- Upper of two plates that join a jib's outer link to its elbow pin. The lower plate lies 140 mm below, centre to centre, and the pin's nut ties both together.
- Datum: the elbow axis, x along the link.
- Pin: 34.97 mm, with a 54 mm head on top. Two 5 mm spring pins at x = ±22.5 mm go through head and plate and turn a friction cone below.
- Two 5 mm side plates, 60 mm apart inside, take the load from x = 185 mm outward. The link's tube starts at x = 290 mm.
- Height: 15 mm between the elbow hub's top and a swivelling disc, 160 mm across. The cone stands 2 mm above the hub.
- Load: 8 kN along x, and 1 kN upward at the axis, shared with the lower plate; half as much again if the hook snags.
- A fitter must be able to hang the link from this part by a sling.
- Indoors; 150 a year.

The outline is flat, so it is laser cut from 12 mm S355, which also welds well to the side plates. That thickness leaves 2 mm to the hub below and 1 mm to the disc above.

A round end of 42 mm radius surrounds the pin and runs into a 60 mm wide tongue, with 20 mm fillets where they meet. The tongue ends at x = 250 mm, which gives 65 mm of weld along each side plate.

The 22 mm sling hole at x = 143 mm is the weakest section. With half the upward load, 500 N × 143 mm over 912 mm³ gives 78 MPa, and 8 kN over 456 mm² adds 18 MPa. A snag brings the sum to about 145 MPa.

The 35 mm eye is drilled and reamed after welding, in one pass with the lower plate's, so that the pin passes both in line. The two 5 mm holes are drilled at the same stage.

CAD program (FreeCAD, mm):

```python
"""Top fork."""

import FreeCAD as App
import Part
from FreeCAD import Vector

ELBOW_BEARING_BORE = 35  # two sealed needle bearings RNA4906 take the moment
FORK_T = 12
FORK_R = 42
FORK_L = 250
SLING_X, SLING_D = 143, 22
PIN_DOWELS = [(-22.5, 0), (22.5, 0)]
DOWEL_D = 5
OUTER_W = 60

FORK_EYE = (0, 0, ELBOW_BEARING_BORE)
FORK_EYE_SINK = ELBOW_BEARING_BORE + 1.5
TOP_FORK_HOLES = [FORK_EYE, *((x, y, DOWEL_D) for x, y in PIN_DOWELS)]
holes = [*TOP_FORK_HOLES, (SLING_X, 0, SLING_D)]

part = Part.makeCylinder(FORK_R, FORK_T)
part = part.fuse(Part.makeBox(FORK_L, OUTER_W, FORK_T, Vector(0, -OUTER_W / 2, 0))).removeSplitter()
corners = [
    e for e in part.Edges
    if abs(e.CenterOfMass.z - FORK_T / 2) < 0.01 and 1 < e.CenterOfMass.x < FORK_R - 1
]
part = part.makeFillet(20, corners)

tools = [Part.makeCylinder(d / 2, FORK_T + 2, Vector(x, y, -1)) for x, y, d in holes]
for tool in tools:
    part = part.cut(tool)

sink_depth = (FORK_EYE_SINK - ELBOW_BEARING_BORE) / 2
part = part.cut(Part.makeCone(ELBOW_BEARING_BORE / 2, FORK_EYE_SINK / 2, sink_depth, Vector(0, 0, FORK_T - sink_depth)))

result = part
Part.show(result)
```
